Make the inner skin of a cargo door: it ties the moulded outer door to its hinge arms and lock keeper. Datum: door's centre line (x) and the floor (z), seen from the front.

- Outer door: six bosses for 3.5 mm tapping screws, at x ±115, z 440, 590 and 780. The door spans x ±164, z 353 to 860.
- Hinge arms, behind: M4 at x −110 and −74, z 394 and 810.
- Lock keeper, behind: M4 at x 114, z 708 and 732. The bolt catches at x 158.
- Rubber bumpers, 12 mm across, meet its back at x 80, z 369 and 831 when the door shuts.

A thief's 300 N pull at the free edge reaches the keeper. The hinge carries all this weight, so keep it light. The back is 10 mm from the bay's mouth and in the guest's sight. Yearly need: 1,000.

All the fixings lie in one plane, so a flat sheet does the job: 250 × 476 mm, laser-cut from 3 mm aluminium 5052. It weighs 0.96 kg; the same plate in steel would be 2.8 kg on the hinge.

The height, z 362 to 838, comes from the bumpers: both land fully on the plate, with 1 mm to spare. The width takes the boss screws with 10 mm to the edge.

Hinge and keeper screws come from behind and can't be reached by a spanner once the outer door is on. Their six holes are 5.4 mm, drilled for M4 clinch nuts pressed in from the front, so a pull draws each nut into the sheet. The boss holes are 4.5 mm.

The bolt catches 44 mm outside the keeper's screws and prises at the sheet there. That spot is to be tested at 300 N. Corners are rounded to 6 mm, and the plate is anodised because guests see it.

The model, in CadQuery:

```python
"""Door plate. The door's inner skin, drawn flat: its y is the height above the floor."""

import cadquery as cq


def both(*points):
    """Each point on the left, then on the right."""
    return [(side * x, *rest) for x, *rest in points for side in (-1, 1)]


CLINCH_HOLE = 5.4  # for a clinch nut M4
DOOR_PLATE_X = 125
DOOR_PLATE_Z = (362, 838)
DOOR_PLATE_T = 3
DOOR_SCREWS = both((115, 440), (115, 590), (115, 780))
HINGE = (-166, -105)
HINGE_ARM_Z, HINGE_ARM_T = (366, 834), (6, 4)  # the lower arm carries the door, and whoever leans on it
TAB_HOLES, TAB_HOLE_Z = (56, 92), 28
LINK_Z = HINGE_ARM_Z[1] + HINGE_ARM_T[1]
KEEPER_Z = 720
KEEPER_HOLES = [(114, -12), (114, 12)]


def around(centres, pattern):
    return [(x + u, y + v) for x, y in centres for u, v in pattern]


HINGE_SCREWS = [(HINGE[0] + x, z) for z in (HINGE_ARM_Z[0] + TAB_HOLE_Z, LINK_Z - TAB_HOLE_Z) for x in TAB_HOLES]
KEEPER_SCREWS = around([(0, KEEPER_Z)], KEEPER_HOLES)

result = (
    cq.Workplane("XY")
    .moveTo(0, sum(DOOR_PLATE_Z) / 2)
    .rect(2 * DOOR_PLATE_X, DOOR_PLATE_Z[1] - DOOR_PLATE_Z[0])
    .extrude(DOOR_PLATE_T)
    .edges("|Z")
    .fillet(6)
    .faces(">Z")
    .workplane(origin=(0, 0, 0))
    .pushPoints(DOOR_SCREWS)
    .hole(4.5)
    .pushPoints(HINGE_SCREWS + KEEPER_SCREWS)
    .hole(CLINCH_HOLE)
)
```
